The camera head's battery is a plastic case of six cells, and it needs a permanent top. The case's rim is the datum plane, and y runs from the inner face of its front flange.

The case is 73 mm wide and 111 mm long. The flange spans x = −54.5 to 44.5, is 2.9 mm thick and bows out another 3.5 mm. The case's walls are 1.6 mm, with a step inside the rim 0.8 mm in from the outside and 0.9 mm deep. A socket, 20 mm wide, comes up to the rim at the far end, centred on x = 17.

The cells are 18 mm across and 67 mm long and lie crosswise, with centres 9.4 mm below the rim, every 18.1 mm from y = 8.1. They mustn't rattle. A thermal breaker, 20 mm long, lies midway across in the first gap, glued to the cells on both sides.

The pack slides under a roof 1.9 mm above the rim. It gets dropped now and then. 3,000 a year.

The top must never open in use, so I weld it on. That means the same ABS as a moulded case, and a tongue to carry the joint. The tongue is 0.8 mm deep, drops into the case's step with 0.05 mm to spare at the side, and is interrupted where the socket comes up. On its own it couldn't carry the joint: it hangs 0.1 mm clear of the step's floor, and the plate meets the rim flat, so an ultrasonic weld would have no edge to melt. So a pointed bead runs all along the tongue's tip, 0.4 mm high, 0.46 mm wide at its root and 0.05 mm at its point, centred 1.2 mm in from the outside. The bead touches 0.3 mm early, and its melt fills the gap as the plate comes down on the rim.

The plate is 1.6 mm thick, which leaves 0.3 mm under the roof the pack slides beneath. It follows the case's whole outline, flange and bow included, so the front reads as one piece.

Ribs stop the rattle. They reach 6.4 mm down into the five gaps between cells. At that depth the gap is about 1.13 mm, and the rib has tapered from 1.3 to about 1.08 mm, so it sits close between the two cells and keeps them on the floor. The end cells have ribs on one side only. The breaker's glue ties the first to its neighbour, but the last has only the metal strap welded across one end. With 0.4 mm free before it meets the back of the socket, its loose end could edge away from its rib, lift 0.4 mm to the plate and rattle. So before the top goes on, I have that cell glued to its neighbour too, with a 20 mm bead of silicone in the open middle of their gap. It's a neutral-cure silicone, which gives off no acid to corrode the straps.

Each gap has two short ribs, with nearly 27 mm open in the middle. That leaves room for the thermal breaker, and one rib pattern serves all five gaps.

CAD program (CadQuery, mm):

```python
"""Battery lid."""

import cadquery as cq

PACK_W = 73
PACK_L = 111
PACK_WALL = 1.6
PACK_FLANGE, PACK_FLANGE_T, PACK_BOW, TONGUE = (-54.5, 44.5), 2.9, 3.5, 0.8
BEAD_IN, BEAD_ROOT, BEAD_TIP, BEAD_H = 1.2, 0.46, 0.05, 0.4  # its centre in from the outside, widths and height
CELL_PITCH = 18.1
CELL_Y = 8.1
VALLEYS = [CELL_Y + (k + 0.5) * CELL_PITCH for k in range(5)]
SOCKET_X = 17
SOCKET_W = 20


def pack_plan(inset=0, z=0):
    half, end, face = PACK_W / 2 - inset, PACK_L - inset, inset - PACK_FLANGE_T
    r = 4 - inset
    plan = cq.Workplane("XY", origin=(0, 0, z)).moveTo(half, face)
    if not inset:
        plan = plan.lineTo(PACK_FLANGE[1], face).lineTo(PACK_FLANGE[1], 0).lineTo(half, 0)
    plan = (
        plan.lineTo(half, end - r)
        .tangentArcPoint((-r, r))
        .lineTo(r - half, end)
        .tangentArcPoint((-r, -r))
    )
    if not inset:
        plan = plan.lineTo(-half, 0).lineTo(PACK_FLANGE[0], 0).lineTo(PACK_FLANGE[0], face)
    return plan.lineTo(-half, face).threePointArc((0, face - PACK_BOW), (half, face)).close()


def bead_flank(side):
    return cq.Solid.makeLoft([
        pack_plan(BEAD_IN + side * w / 2, z).val()
        for w, z in ((BEAD_ROOT, -TONGUE), (BEAD_TIP, -TONGUE - BEAD_H))
    ])


# tongue for the weld
lid = pack_plan(PACK_WALL / 2 + 0.05).extrude(-TONGUE)

# pointed bead that melts in the weld: its outer flank, then its inner one
lid = lid.union(cq.Workplane(obj=bead_flank(-1))).cut(cq.Workplane(obj=bead_flank(1)))
lid = lid.cut(pack_plan(PACK_WALL + 0.1).extrude(-TONGUE))

socket_gap = cq.Workplane(
    "XY", origin=(SOCKET_X - SOCKET_W / 2 - 0.3, PACK_L - 4, -TONGUE - BEAD_H)
).box(SOCKET_W + 0.6, 4, TONGUE + BEAD_H, centered=False)
lid = lid.cut(socket_gap)

lid = lid.union(pack_plan().extrude(PACK_WALL))

# ribs reach down between the cells and hold them on the floor; the end cells, with ribs on one side only, are also glued to their neighbours
ribs = (
    cq.Workplane("XY")
    .pushPoints([(side * 22, y) for y in VALLEYS for side in (1, -1)])
    .slot2D(16 + 1.3, 1.3)
    .extrude(-6.4, taper=1)
)

result = lid.union(ribs)
```
